- Carries the torque of a robot arm's shoulder joint from the gear's output bearing into the next link; 200 a year.
- Datum: the bearing's face; distances run toward the link.
- Bearing: a round pilot of 59.96 mm stands 3 mm proud of its surroundings. Eight M4 threads on a 44 mm circle, screwed from the link's side.
- Link: socket of 78 mm bore, 8 mm deep, its mouth at 5.5 mm. Eight radial M3 screws halfway down, and a slot for a 3 mm pin.
- Oil seal: lip on 74 mm diameter, between 0.5 and 4.5 mm.
- Screw heads: nine of M3, 5.5 mm wide, on a 76 mm circle round the bearing. They reach the datum and turn past the flange.
- Wire tube: 9.48 mm outside, 7.8 mm bore, fixed on the axis and running back through the joint. Wires leave it toward the link.
- 107 N m peak, in torsion or tilting.

Every interface is round and on one axis, so the flange is turned from 6061, then drilled.

A recess 2 mm deep and 60 mm wide centres it on the bearing's pilot. The web behind is 7.5 mm thick. Eight M4 screws share 107 N m / 22 mm = 4.9 kN, about 610 N each, which high-tensile screws can hold by friction.

At the link a spigot of 77.96 mm fills the socket. There the eight M3 screws see 107 / 0.039 / 8 = 343 N each. The spigot's wall is 7 mm, more than twice the thread's diameter, and a pressed-in pin fixes the angle.

The seal runs on a plain 74 mm land with a chamfered edge, so that the lip slides on unhurt. The land ends 0.3 mm short of the screw heads round the bearing.

Bare 6061 would be too soft for the land: it has about 95 HB, and a lip seal needs some 30 HRC, about 285 HB, even at low speed. It would wear and leak, so the land is hard-anodised 0.05 mm thick, which gives some 400 HV against the 300 HV or so of 30 HRC, and polished to about Ra 0.4 µm. Half of the layer grows outward, so the land is turned to 73.95 mm and finishes at 74 mm. The other fits and the M3 threads are masked.

The wire tube's seat is 0.04 mm undersize and ends in a step that sets its depth. Beyond it, the 7.8 mm hole is rounded to 0.8 mm where the wires bend away.

The part in OpenSCAD (millimetres):

```openscad
// Large output flange. The bearing's face is at z = 5, and the link lies toward -z.

$fn = 96;

CLEAR = 4.5;
SLIP = 0.04;
PRESS = 0.04;
gear_length = 29;
d = 88;
socket = 78;
land = 74;
race = 64;
out_pcd = 44;
radials = 8;
SEAM = 0.5;
SOCKET_DEPTH = 8;
BAND = 1;
CLOCK_PIN = 3;
CLOCK_PIN_OUT = 3;
FLANGE_FLOOR = -2.5;
LAND_TOP = 4.7;  // the seal's land is hard-anodised 0.05 thick and polished; its diameter is the finished one
MOTOR_PLATE_Z = 42;
RACE_WEB = 8;
RACE_PILOT = 2;
OUTPUT_SCREWS = 8;
WIRE_TUBE = 9.48;  // ground from 3/8 inch tube
WIRE_TUBE_BORE = 7.8;
TUBE_Z = FLANGE_FLOOR + 1;
eps = 0.01;

spigot = (socket - SLIP) / 2;
seat = (WIRE_TUBE - PRESS) / 2;
lip = WIRE_TUBE_BORE / 2;
face = MOTOR_PLATE_Z - gear_length - RACE_WEB;
recess = race / 2 - RACE_PILOT;
hub = race / 2 + 0.5;
foot = -SEAM - SOCKET_DEPTH;
chamfer = 0.5;
lead_in = 0.4;
lip_round = 0.8;

// Angles of a ring of screws, none on the +x axis.
function spaced(count) = [for (k = [0 : count - 1]) (k + 0.5) * 360 / count];

// Half the section of a round piece, as (radius, z).
module half() {
    polygon(concat(
        [
            [spigot - 7, foot + chamfer],
            [spigot - 7 + chamfer, foot],
            [spigot - chamfer, foot],
            [spigot, foot + chamfer],
            [spigot, -SEAM],
            [land / 2, -SEAM],
            [land / 2, LAND_TOP - chamfer],
            [land / 2 - chamfer, LAND_TOP],
            [hub, LAND_TOP],
            [hub, face + RACE_PILOT],
            [recess + lead_in, face + RACE_PILOT],
            [recess, face + RACE_PILOT - lead_in],
            [recess, face],
            [seat + lead_in, face],
            [seat, face - lead_in],
            [seat, TUBE_Z],
            [lip, TUBE_Z]
        ],
        [for (a = [180 : 5 : 270])
            [lip + lip_round * (1 + cos(a)), FLANGE_FLOOR + lip_round * (1 + sin(a))]],
        [[spigot - 7, FLANGE_FLOOR]]
    ));
}

module hole(d, depth) {
    translate([0, 0, -depth]) cylinder(d = d, h = depth);
}

module spigot_holes() {
    translate([0, 0, -SEAM - SOCKET_DEPTH / 2]) {
        // The radial screw holes start outside the spigot.
        for (angle = spaced(radials))
            rotate([0, 0, angle])
                translate([d / 2 - BAND, 0, 0])
                    rotate([0, 90, 0])
                        hole(3, 13);

        // The spigot's pin lies in the screws' plane.
        translate([socket / 2 + CLOCK_PIN_OUT, 0, 0])
            rotate([0, 90, 0])
                hole(CLOCK_PIN - 0.02, 12);
    }
}

module output_holes() {
    for (angle = spaced(OUTPUT_SCREWS))
        rotate([0, 0, angle])
            translate([out_pcd / 2, 0, face + eps])
                hole(CLEAR, face - FLANGE_FLOOR + 2 * eps);
}

difference() {
    rotate_extrude($fn = 240) half();
    spigot_holes();
    output_holes();
}
```
